- The link between shoulder and elbow of a six-axis arm with a 70 kg payload.
- Datum: the shoulder axis. The elbow axis is parallel to it, 870 away.
- Both reducers bolt to the same side, with their mounting faces in one plane: at the shoulder 236 across with twelve M12 on a 186 circle, at the elbow 170 across with twelve M10 on a 136 circle. Their cases turn beside the arm, 325 across at the shoulder and 254 at the elbow, and begin 6 off that plane.
- A cable bundle of nine leads and an air hose, 33 x 18 in a clip of 38 x 27, enters on the shoulder axis from the opposite side, 95 beyond that plane. It must run inside to the elbow and leave through a 40 mm pipe on that axis. Fitters have to reach it there.
- Peak torque: 7,800 N m at the shoulder and 3,500 at the elbow, reversing with every move.
- Coolant mist.
- 25 a year.

Cables inside and torque outside both ask for a hollow box. It is sand cast in one piece with a cored room and 9 mm outer walls, joining a round hub of 330 to a head of 222.

At its narrowest the box is about 176 x 76, with a section modulus near 176,000 mm³. Even the full shoulder peak would give only 44 MPa there. The harder place is the hub, where the box spreads into the bolt circle under a reversing load, so the metal is ductile iron.

The hub's floor is 21 to 29 thick, enough for M12 threads 20 deep. The tapping drill goes 24 deep, though, and opens six of these holes into the cable room, one of them only by a sliver; at the elbow it just opens all twelve. Their screws need a sealing thread locker, or gear grease creeps through to the cables. Each reducer sits in a seat 4 deep, and both seats are bored from one side in one setting, which keeps the axes parallel.

An 80 x 66 hand hole near the elbow lets the harness be fed and clipped. It lies in the middle of the inner face, where it takes little from the bending strength.

The model, in FreeCAD:

```python
"""Upper arm. The shoulder axis (J2) is the y axis, the elbow axis (J3) lies up z, and the reducers' mounting plane is y = 145."""

import math
import FreeCAD as App
import Part
from FreeCAD import Vector


def ring(d, count, first=0, centre=(0, 0)):
    """Places on a bolt circle."""
    angles = [math.radians(first + 360 * k / count) for k in range(count)]
    return [(centre[0] + d / 2 * math.cos(a), centre[1] + d / 2 * math.sin(a)) for a in angles]


def gauge_hole(top, at, depth=8):
    """There is one on each side of a joint; a gauge with two pins enters both only at the axis's zero (J3: at -90)."""
    return [Part.makeCylinder(6 / 2, depth, Vector(top - depth, *at), Vector(1, 0, 0))]


PITCH = {3: 0.5, 4: 0.7, 5: 0.8, 6: 1, 8: 1.25, 10: 1.5, 12: 1.75, 14: 1, 16: 2, 20: 2.5, 22: 1.5, 32: 1.5}  # M14, M22 and M32 are fine threads
LEAD = 0.8
CLIP_REACH = 8
HARNESS_CLIP = (38, 27)
UPPER_L = 870
J2_CARRIER = 236
J3_CARRIER, J3_FLANGE = 170, 254
J2_CARRIER_BOLTS = ring(186, 12, 15)
J3_PIPE = (40, 2.5, 32, 164)
ARM_FACE, HUB_D, HEAD_D, ARM_WALL, ARM_EDGE, ARM_CROWN = 141, 330, 222, 9, 7, 5
ARM_ROWS = [  # along the arm, middle, half width, inner face, outer face, inner wall
    (-20, 8, 96, ARM_FACE + 3, 200, 22), (180, 8, 94, ARM_FACE + 3, 200, 22), (290, 8, 92, 102, 200, 9), (470, 8, 90, 102, 200, 9), (570, 5, 88, 124, 200, 9), (612, 4, 88, 124, 200, 9),
    (700, 1, 101, 135, 222.5, 12), (757, 0, 109, ARM_FACE, 237, 30), (UPPER_L, 0, HEAD_D / 2, ARM_FACE, 237, 30)]
HUB_Y, HUB_RIM, HUB_FLOOR, HUB_BOSS_Y, HUB_NECK_D = 198, 18, 174, 240, 100
HUB_HOLE = (-138, 222)
CARRIER_Y = ARM_FACE + 4
HAND_AT, HAND_HOLE, HAND_PAD, HAND_Y, HAND_PITCH = (3, 645), (80, 66), (116, 98), (122, 145), (96, 78)
HAND_BOLTS = [(HAND_AT[0] + u * HAND_PITCH[0] / 2, HAND_AT[1] + v * HAND_PITCH[1] / 2) for u in (-1, 1) for v in (-1, 1)]
ARM_CLIP_AT, ARM_CLIP_Y = (HAND_AT[0] - CLIP_REACH - HARNESS_CLIP[0] / 2, HAND_AT[1]), 190


def centred(at, size, r=0):
    (x0, x1), (y0, y1) = [(c - s / 2, c + s / 2) for c, s in zip(at, size)]
    return [(x0, y0, r), (x1, y0, r), (x1, y1, r), (x0, y1, r)]


def point(axis, u, v, w):
    """(u, v) across an axis and w along it: (x, z) across Y, (x, y) across Z."""
    return Vector(*{"Y": (u, w, v), "Z": (u, v, w)}[axis[-1]])


def outline(corners, origin, across, along):
    """A face through (u, v) or (u, v, corner radius)."""
    spots, runs = [origin + across * c[0] + along * c[1] for c in corners], []
    for k, c in enumerate(corners):
        p = spots[k]
        r = c[2] if len(c) > 2 else 0
        if not r:
            runs.append([p])
            continue
        a = (spots[k - 1] - p).normalize()
        b = (spots[(k + 1) % len(spots)] - p).normalize()
        half = a.getAngle(b) / 2
        runs.append([p + a * (r / math.tan(half)), p + (a + b).normalize() * (r / math.sin(half) - r), p + b * (r / math.tan(half))])
    edges = []
    for run, after in zip(runs, runs[1:] + runs[:1]):
        if len(run) > 1:
            edges.append(Part.Arc(*run).toShape())
        if (run[-1] - after[0]).Length > 1e-6:
            edges.append(Part.LineSegment(run[-1], after[0]).toShape())
    return Part.Face(Part.Wire(edges))


def prism(span, corners):
    """An outline in (x, z), extruded from one y to another."""
    face = outline(corners, Vector(0, span[0], 0), Vector(1, 0, 0), Vector(0, 0, 1))
    return face.extrude(Vector(0, span[1] - span[0], 0))


def rod(span, d, at=(0, 0)):
    return Part.makeCylinder(d / 2, span[1] - span[0], Vector(at[0], span[0], at[1]), Vector(0, 1, 0))


def spun(axis, profile, at=(0, 0), angle=360):
    """A solid of revolution from (diameter, place along the axis) or (diameter, place, corner radius)."""
    origin, across, along = point(axis, *at, 0), point(axis, 1, 0, 0), point(axis, 0, 0, 1)
    face = outline([(p[0] / 2, *p[1:]) for p in profile], origin, across, along)
    return face.revolve(origin, along, angle)


def seat(side, top, floor, d, at=(0, 0), fit=True):
    """The room that a seat takes out, with a lead-in if it is a fit."""
    down = 1 if side[0] == "-" else -1
    mouth = [(d + 2 * LEAD, top), (d, top + down * LEAD)] if fit else [(d, top)]
    return [spun(side, [(0, top), *mouth, (d, floor), (0, floor)], at)]


def tapped(side, top, places, d, depth):
    """The room that a set of tapped holes takes out."""
    down = 1 if side[0] == "-" else -1
    profile = [(0, top)]
    for width, reach in [(d, depth), (d - PITCH[d], depth + 2.5 * PITCH[d])]:
        profile += [(width, profile[-1][1]), (width, top + down * reach)]
    profile.append((0, profile[-1][1]))
    return [spun(side, profile, at) for at in places]


UPPER_CUTS = [
    seat("-Y", ARM_FACE, CARRIER_Y, J2_CARRIER), seat("-Y", ARM_FACE, CARRIER_Y, J3_CARRIER, (0, UPPER_L)),
    seat("-Y", CARRIER_Y, J3_PIPE[3], J3_PIPE[0], (0, UPPER_L)),
    tapped("-Y", CARRIER_Y, J2_CARRIER_BOLTS, 12, 20), tapped("-Y", CARRIER_Y, ring(136, 12, 15, (0, UPPER_L)), 10, 23),
    tapped("+Z", 0, [HUB_HOLE], 12, 18), tapped("-Y", HAND_Y[0], HAND_BOLTS, 5, 12)]
CASE_RELIEF = seat("-Y", ARM_FACE - 5, ARM_FACE, J3_FLANGE + 6, (0, UPPER_L), fit=False)  # J3's case turns clear of the cast slope
UPPER_JIG = [tapped("-Y", ARM_CLIP_Y, [ARM_CLIP_AT], 5, 10), gauge_hole(HUB_D / 2, (160, 0)), gauge_hole(HEAD_D / 2, (156, UPPER_L))]


def arm_beam(hollow):
    """The box beam of the upper arm with its crowned face and round head, or the room inside it."""
    wall, lean, sections = ARM_WALL * hollow, 3, []
    for z, x, half, inner, outer, floor in ARM_ROWS:
        back, front, w, r = inner + floor * hollow, outer - wall, half - wall, ARM_EDGE - 2 * hollow
        crown = (0, front + ARM_CROWN, (w - 2 * ARM_EDGE) * (w - lean) / (2 * ARM_CROWN))
        corners = [(w, back, r), (w - lean, front - ARM_CROWN, r), crown, (lean - w, front - ARM_CROWN, r), (-w, back, r)]
        sections.append(outline(corners, Vector(x, 0, z), Vector(1, 0, 0), Vector(0, 1, 0)))
    beam = Part.makeLoft([section.OuterWire for section in sections], True, True)
    half_section = sections[-1].common(Part.makeBox(200, 400, 2, Vector(0, 0, UPPER_L - 1))).Faces[0]
    head = half_section.revolve(Vector(0, 0, UPPER_L), Vector(0, -1, 0), 180)
    # a true plane behind the head, in place of the loft's flat spline face
    low, high = [sorted([v.Point for v in section.Vertexes if abs(v.Y - back) < 1e-6], key=lambda p: p.x) for section in sections[-2:]]
    flat = Part.Face(Part.makePolygon([low[0], low[1], high[1], high[0], low[0]])).extrude(Vector(0, 1, 0))
    return beam.cut(flat).fuse([flat, head]).removeSplitter()


def upper_arm_casting():
    hub = spun("Y", [(0, ARM_FACE), (HUB_D, ARM_FACE), (HUB_D - 4, HUB_Y, 6), (HUB_D - 2 * HUB_RIM, HUB_Y, 5), (HUB_D - 2 * HUB_RIM - 8, HUB_FLOOR, 6), (0, HUB_FLOOR)])
    hub = hub.rotated(Vector(0, 0, 0), Vector(0, 1, 0), -90)  # the seam lies under the beam
    boss_d = HUB_D - 2 * HUB_RIM + 8
    boss = spun("Y", [(0, HUB_FLOOR - 2), (boss_d, HUB_FLOOR - 2), (boss_d, HUB_BOSS_Y, 6), (0, HUB_BOSS_Y)], angle=180)
    boss = boss.fuse(rod((HUB_FLOOR, HUB_BOSS_Y + 1), HUB_NECK_D)).removeSplitter()

    part = hub.fuse(arm_beam(False)).removeSplitter()
    part = part.fuse(boss).removeSplitter()
    part = part.fuse(prism(HAND_Y, centred(HAND_AT, HAND_PAD, 10))).removeSplitter()
    part = part.cut(arm_beam(True))
    part = part.cut(prism((HAND_Y[0], HAND_Y[1] + 5), centred(HAND_AT, HAND_HOLE, 28)))
    part = part.fuse(rod((ARM_CLIP_Y, ARM_CLIP_Y + 13), 18, ARM_CLIP_AT)).removeSplitter()
    part = part.cut(prism((HUB_FLOOR, HUB_BOSS_Y - ARM_WALL), [(-112, -12, 8), (-100, -84, 30), (0, -136, 60), (100, -84, 30), (112, -12, 8)]))
    part = part.cut(rod((HUB_FLOOR, HUB_BOSS_Y + 1), HUB_NECK_D - 2 * ARM_WALL))
    bore, floor = J3_PIPE[0] - 2 * J3_PIPE[1], ARM_FACE + ARM_ROWS[-1][-1]
    mouth = spun("Y", [(0, ARM_FACE), (bore, ARM_FACE), (bore, floor, 6), (bore + 20, floor), (bore + 20, floor + 4), (0, floor + 4)], (0, UPPER_L))  # a rounded mouth for the harness
    return part.cut(mouth).removeSplitter()


def make_upper_arm():
    part = upper_arm_casting()
    for tools in [*UPPER_CUTS, CASE_RELIEF, *UPPER_JIG]:
        part = part.cut(tools)
    return part.removeSplitter()


result = make_upper_arm()
Part.show(result)
```
